A weight on the tail of a robot's shoulder crank helps to balance the forearm. A second weight sits on the tail's other side. Datum: the shoulder axis, x rearward, z up, and the tail's flat side face.
- Moment: at least 450 N m about the shoulder axis with the tail level.
- Tail face: about 168 × 122 mm, centred on x 974, z −21.
- Two M20 screws come through the tail from its other side, at x 935, z −45 and x 1034, z 12, reaching some 40 mm past the face.
- A Ø46 buffer with an M10 stud stands on top at x 922, z 68, 120 mm out from the face, leaning 18° forward.
- Volume: 150 a year.

Only mass counts here, so it is plain grey iron, sand cast: the cheapest kilogram that still takes a thread.

The block is four-sided and 200 mm thick, and runs from about x 850 to 1075. Less its core it comes to about 54 kg, centred 0.99 m from the shoulder, which gives 525 N m. Its top slopes by 18°, and the buffer's M10 thread leans with it. The draft tips the cast top 1.3° sideways, which would leave 1 mm open under the buffer's outer edge, so the buffer stands on a Ø50 spot face, square to the thread. The top is cast 3 mm higher to make room for it: the buffer keeps its height, and the cutter goes 2.8 mm deep at the inner edge and still 1.7 mm at the outer.

The screws come from the tail's side, so the weight has two blind M20 threads, 44 mm long, and its outer face stays closed. The seat is ground flat, as that is the face that must fit the tail. A pocket is cored in from the seat between the two threads. The sides have 1.3° of draft toward the seat, and the outer edges are rounded by 12 mm.

The model, in build123d:

```python
"""Near counterweight. y = 0 is the tail's middle; the tail's side face, on which the weight sits, is at y = -120."""

import math
from collections import namedtuple
from functools import cache
from build123d import *

STOCK = 3
DRAFT = 1.3
PITCHES = {3: 0.5, 4: 0.7, 5: 0.8, 6: 1, 8: 1.25, 10: 1.5, 12: 1.75, 16: 2, 20: 2.5}
CLEARANCE = {3: 3.4, 4: 4.5, 5: 5.5, 6: 6.6, 8: 9, 10: 11, 12: 13.5, 16: 17.5, 20: 22}
TAIL_Y = 120
WEIGHT_Y = 320
WEIGHT = [(851, 43), (977, -182), (1072, -143), (1072, 114)]
X = Vector(1, 0, 0)
Y = Vector(0, 1, 0)
Z = Vector(0, 0, 1)


def unit(angle):
    return Vector(math.cos(math.radians(angle)), math.sin(math.radians(angle)))


def on(at, up):
    """The plane at a point whose z is up."""
    return Plane(at, x_dir=Y if abs(up.X) > 0.5 else X, z_dir=up)


def across(axis, level):
    """The sketch plane across an axis: (y, z) across X, (x, z) across Y, (x, y) across Z."""
    return {"X": Plane.YZ.offset(level), "Y": Plane.XZ.offset(-level), "Z": Plane.XY.offset(level)}[axis]


def corners(points):
    """A polygon's corners (x, y, radius) as the circles that round them; a hollow corner's radius is negative."""
    if sum(a[0] * b[1] - b[0] * a[1] for a, b in zip(points, points[1:] + points[:1])) < 0:
        points = points[::-1]
    circles = []
    for before, here, after in zip(points[-1:] + points[:-1], points, points[1:] + points[:1]):
        p = Vector(here[:2])
        come, go = (p - Vector(before[:2])).normalized(), (Vector(after[:2]) - p).normalized()
        r = math.copysign(here[2], come.cross(go).Z)
        centre = p + Z.cross(come + go) * (r / (1 + come.dot(go)))
        circles.append((centre.X, centre.Y, r))
    return circles


def oblong(x0, x1, y0, y1, r):
    return corners([(x0, y0, r), (x1, y0, r), (x1, y1, r), (x0, y1, r)])


def belt(circles, inset=0):
    """The outline that runs anticlockwise round circles (x, y, radius), moved in by inset."""
    wheels = [(Vector(x, y), r - inset) for x, y, r in circles]
    if len(wheels) == 1:
        return Wire.make_circle(wheels[0][1], Plane(wheels[0][0]))
    pairs = list(zip(wheels, wheels[1:] + wheels[:1]))
    normals = [math.degrees(math.atan2((b - a).Y, (b - a).X) + math.asin((r - s) / (b - a).length)) - 90 for (a, r), (b, s) in pairs]
    edges = []
    for ((a, r), (b, s)), come, go in zip(pairs, normals[-1:] + normals[:-1], normals):
        turn = (go - come) % 360 if r > 0 else -((come - go) % 360)
        edges.append(Edge.make_three_point_arc(a + unit(come) * r, a + unit(come + turn / 2) * r, a + unit(go) * r))
        edges.append(Edge.make_line(a + unit(go) * r, b + unit(go) * s))
    return Wire(edges)


def slab(circles, axis, root, tip, edge=0, draft=DRAFT, inset=0, both=False):
    """An outline drawn along an axis. It has its size at the tip, whose edge is rounded, and widens by the draft toward the root."""
    grow = abs(tip - root) * math.tan(math.radians(draft))
    ends = [across(axis, root) * belt(circles, inset - grow), across(axis, tip) * belt(circles, inset)]
    solid = Solid.make_loft(ends, ruled=True) if draft else Solid.extrude(Face(ends[0]), ends[1].center() - ends[0].center())
    rims = [e for e in solid.edges() for v in ([root, tip] if both else [tip]) if all(abs((e @ t).dot({"X": X, "Y": Y, "Z": Z}[axis]) - v) < 1e-4 for t in (0, 0.5, 1))]
    return solid.fillet(edge, rims) if edge else solid


def prism(circles, axis, start, end, edge=0, inset=0):
    return slab(circles, axis, start, end, edge, 0, inset, both=True)


def spun(profile, at=(0, 0, 0), up=Z):
    """A solid of revolution from corners (radius, height) or (radius, height, fillet)."""
    face = Face(Wire.make_polygon([(p[0], 0, p[1]) for p in profile]))
    for r, z, fillet_r in (p for p in profile if len(p) > 2):
        face = face.fillet_2d(fillet_r, [face.vertices().sort_by_distance((r, 0, z))[0]])
    return on(at, up) * Solid.revolve(face, 360, Axis.Z)


def annulus(bore, outer, z0, z1):
    return [(bore / 2, z0), (outer / 2, z0), (outer / 2, z1), (bore / 2, z1)]


Seat = namedtuple("Seat", "at up d depth lead honed", defaults=[1, False])  # a bore with a flat floor and a lead-in
Facing = namedtuple("Facing", "at up d inner", defaults=[0])  # a round face, cleared of its stock
Flat = namedtuple("Flat", "at up length width")  # an oblong face, cleared of its stock
Notches = namedtuple("Notches", "at up bolts width depth length", defaults=[30])  # slots from a ring of holes out through the rim
Groove = namedtuple("Groove", "at up d width depth")  # in a face, for an O-ring or a winding
Neck = namedtuple("Neck", "z d width depth")  # a groove round a pin of that diameter, for a set screw's tip
Holes = namedtuple("Holes", "spots up d depth kind thread pitch lead", defaults=["drill", 0, 0, 0])


def tapped(spots, up, size, thread, depth=None, pitch=None):
    pitch = pitch or PITCHES[size]
    return Holes(spots, up, size, depth or thread + 3 * pitch, "tap", thread, pitch)


def cleared(spots, up, size, depth):
    return Holes(spots, up, CLEARANCE[size], depth)


def tap_drill(holes):
    return math.ceil(round((holes.d - holes.pitch) * 10, 3) - 0.5) / 10


def chips(cut):
    """What a machined feature takes away."""
    if isinstance(cut, Facing):
        return [spun([(cut.inner / 2, 0), (cut.d / 2, 0), (cut.d / 2, 2 * STOCK), (cut.inner / 2, 2 * STOCK)], cut.at, cut.up)]
    if isinstance(cut, Flat):
        return [on(cut.at, cut.up) * prism(oblong(-cut.length / 2, cut.length / 2, -cut.width / 2, cut.width / 2, 10), "Z", 0, 2 * STOCK)]
    if isinstance(cut, Seat):
        r = cut.d / 2
        mouth = [(r, -cut.lead), (r + cut.lead, 0)] if cut.lead else [(r, 0)]
        return [spun([(0, -cut.depth), (r, -cut.depth), *mouth, (0, 0)], cut.at, cut.up)]
    if isinstance(cut, Groove):
        return [spun(annulus(cut.d - cut.width, cut.d + cut.width, -cut.depth, 0), cut.at, cut.up)]
    if isinstance(cut, Neck):
        return [spun(annulus(cut.d - 2 * cut.depth, cut.d + 2, cut.z - cut.width / 2, cut.z + cut.width / 2))]
    if isinstance(cut, Notches):
        slot = prism([(cut.bolts.r, 0, cut.width / 2), (cut.bolts.r + cut.length, 0, cut.width / 2)], "Z", -cut.depth, STOCK)
        return [on(cut.at, cut.up) * Rot(0, 0, (k + 0.5) * 360 / cut.bolts.count) * slot for k in range(cut.bolts.count)]
    r = cut.d / 2
    core = tap_drill(cut) / 2 if cut.kind == "tap" else r
    point = 0 if cut.kind == "flat" else core * math.tan(math.radians(31))
    step = [(core, -cut.thread), (r, -cut.thread)] if cut.kind == "tap" else []
    mouth = [(r, -cut.lead), (r + cut.lead + STOCK, STOCK)] if cut.lead else [(r, STOCK)]
    hole = spun([(0, -cut.depth - point), (core, -cut.depth), *step, *mouth, (0, STOCK)])
    return [on(spot, cut.up) * hole for spot in cut.spots]


def machine(cuts):
    """Takes the features off the piece that is being built."""
    for cut in cuts:
        add(chips(cut), mode=Mode.SUBTRACT, clean=False)


def casting(outside, room, cuts):
    """A cored casting with its machined features."""
    with BuildPart() as piece:
        add(outside)
        if room:
            add(room, mode=Mode.SUBTRACT)
        for features in cuts.values():
            machine(features)
    return piece.part


NEAR_WEIGHT_BOLTS, FAR_WEIGHT_BOLTS = [(935, -45), (1034, 12)], [(916, 0), (1034, -55)]
WEIGHT_ROOM = [(958, 8, 10), (1000, -108, 10), (1000, 36, 10)]  # cored out from the seat
WEIGHT_TOP = (Vector(WEIGHT[3][0], 0, WEIGHT[3][1]) - Vector(WEIGHT[0][0], 0, WEIGHT[0][1])).normalized()


def weight_buffer(side):
    """Where a buffer stands on a counterweight, and which way it looks."""
    up = Vector(-WEIGHT_TOP.Z, 0, WEIGHT_TOP.X)
    return Vector(WEIGHT[0][0], side * 240, WEIGHT[0][1]) + WEIGHT_TOP * 75 + up * 2.4, up


def weight_cuts(side):
    at, up = weight_buffer(side)
    bolts = (tapped([(x, -TAIL_Y, z) for x, z in NEAR_WEIGHT_BOLTS], Y, 20, 44) if side < 0 else
             cleared([(x, WEIGHT_Y, z) for x, z in FAR_WEIGHT_BOLTS], Y, 20, WEIGHT_Y - TAIL_Y + 2))
    return {"top": [Facing(at, up, 50)], "holes": [bolts, tapped([at], up, 10, 18)]}  # the buffer's spot face, square to its thread


def weight_outside(side, stock=0):
    outline = [(x, z + STOCK * (z > 0), 16) for x, z in WEIGHT]  # the top has stock for the buffer's spot face
    return slab(corners(outline), "Y", side * (TAIL_Y - stock), side * WEIGHT_Y, 12)


def weight_room(side):
    return slab(WEIGHT_ROOM, "Y", side * (TAIL_Y - 40), side * (WEIGHT_Y - 42), 6)


@cache
def make_counterweight(side):
    return casting(weight_outside(side), weight_room(side), weight_cuts(side))


result = make_counterweight(-1)
```
